Under the M4 screw of a meter terminal, this piece presses a ring lug, or bare wire of 2.5 to 6 mm² on either side of the screw, onto a flat brass bridge 10 mm wide. Two plastic cheeks stand 10.8 mm apart beside it, and a spring washer of 7.6 mm outside diameter bears on top. It must not turn with the screw or let a strand escape past its edge. The terminals are indoors, and the yearly need is 20,000.

The cheeks can do the guiding if the plate fills the space between them. Their draft widens that space from 10.8 mm to 10.93 mm at the front, and the play in its hole lets the plate move against one cheek, so that all the room lies at the other. A 10.4 mm square would leave 0.4 to 0.53 mm there. That would stop the strands of seven-strand wire, which are 0.67 mm thick or more, but not those of flexible wire, at 0.25 to 0.3 mm. The plate is therefore 10.7 mm square, which leaves 0.1 to 0.23 mm and stops both. Its diagonal of about 14.5 mm cannot turn in a 10.8 mm gap.

The hole is 4.4 mm for the M4 screw. Mild steel 1.5 mm thick spreads the spring washer's pressure over the wire on both sides. The plate carries no current that matters, because the wire lies directly on the brass.

A compound die pierces and blanks it in one stroke, which keeps the hole central. With so little room to spare, the die is ground to its final size after the first mouldings of the cheeks are measured, so that the plated piece is 0.1 mm narrower than their gap at its narrowest. Corners of 0.75 mm radius suit the die and do not dig into the cheeks. It is tumbled and zinc plated.

The model, in build123d:

```python
"""Clamp plate."""

from build123d import *

PUNCH_R = 0.75
PLATE_W, PLATE_T, PLATE_HOLE = 10.7, 1.5, 4.4

# A square washer that nearly fills the room between the cheeks, so that it cannot turn with the screw
# and the finest strand, 0.25 thick, cannot slip past it
with BuildPart() as plate:
    with BuildSketch():
        RectangleRounded(PLATE_W, PLATE_W, PUNCH_R)
        Circle(PLATE_HOLE / 2, mode=Mode.SUBTRACT)
    extrude(amount=PLATE_T)

result = plate.part
```
